Design the intermediate gear for a crawler's wheel drive. Ten of them per machine pass torque along a row of gears in a closed, greased pocket; that makes 2,000 a year.

Heights count from the pocket's floor. The cover closes the pocket at 12 mm. The gear runs on a fixed 8 mm pin through a bought composite bush, 8 × 10 × 10 mm long. Its neighbours have module 1.5, 20° teeth from 1 to 11 mm high. They have 21 teeth at 31.5 mm centres or 22 teeth at 32.25 mm. The pocket's walls are 19.5 mm from the pin's axis.

At motor peak, with one wheel carrying everything, each of the two meshes sees 970 N. Speed is about 53 rpm, in both directions.

The two centre distances fix 21 teeth. The face is 10 mm wide, like its neighbours'. Tooth bending is 970 / (10 × 1.5 × 0.33) = 196 MPa, and it reverses on every turn because an idler is loaded on both flanks. That calls for 16MnCr5, hobbed, case-hardened and ground. Each tooth is 0.12 mm thin at the pitch circle for backlash.

The two mesh forces add on the pin: 1,940 N over 8 × 10 mm is 24 MPa on the bush, at a slow slide. The bush is pressed into a 10 mm bore.

A 16 mm hub stands 0.9 mm past the teeth at each end. Its 11.8 mm length leaves 0.2 mm of end play and keeps the teeth off floor and cover.

The part in CadQuery (millimetres):

```python
"""Idler."""

import math
import cadquery as cq

LEAD = 0.5  # lead-in for the bush, at the bore's upper end
MODULE = 1.5
IDLER_TEETH = 21
GEAR_W = 10
BACKLASH = 0.12
IDLER_BORE = 10


def flank(module, teeth, backlash, steps=5):
    """(radius, half the tooth's angle) up one flank of a 20 degree involute tooth."""
    pitch, pressure = module * teeth / 2, math.radians(20)
    base, root, tip = pitch * math.cos(pressure), pitch - 1.25 * module, pitch + module
    half = (math.pi * module / 2 - backlash) / (2 * pitch) + math.tan(pressure) - pressure
    roll = math.sqrt((tip / base) ** 2 - 1)
    rolls = [roll * (k / steps) ** 0.7 for k in range(steps + 1)]
    return [(root, half)] + [(base * math.hypot(1, t), half - t + math.atan(t)) for t in rolls]


def gear_plan(plane, module, teeth, backlash):
    """A spur gear's outline, with a tooth on +x."""
    side = flank(module, teeth, backlash)
    (root, foot), (tip, land) = side[0], side[-1]

    def spot(r, a):
        return (r * math.cos(a), r * math.sin(a))

    plan = plane.moveTo(*spot(root, -foot))
    for k in range(teeth):
        turn = 2 * math.pi * k / teeth
        rise = [spot(r, turn - a) for r, a in side]
        fall = [spot(r, turn + a) for r, a in reversed(side)]
        plan = (
            plan.lineTo(*rise[1])
            .spline(rise[2:], includeCurrent=True)
            .threePointArc(spot(tip, turn), fall[0])
            .spline(fall[1:-1], includeCurrent=True)
            .lineTo(*fall[-1])
            .threePointArc(
                spot(root, turn + math.pi / teeth),
                spot(root, turn + 2 * math.pi / teeth - foot),
            )
        )
    return plan.close()


gear = gear_plan(cq.Workplane("XY", origin=(0, 0, 1)), MODULE, IDLER_TEETH, BACKLASH).extrude(GEAR_W)
hub = cq.Workplane("XY", origin=(0, 0, 0.1)).circle(8).extrude(GEAR_W + 1.8)

idler = (
    gear.union(hub)
    .faces(">Z")
    .workplane(origin=(0, 0, 0))
    .hole(IDLER_BORE)
    .faces(">Z")
    .edges(cq.selectors.RadiusNthSelector(0))
    .chamfer(LEAD)
)

result = idler
```
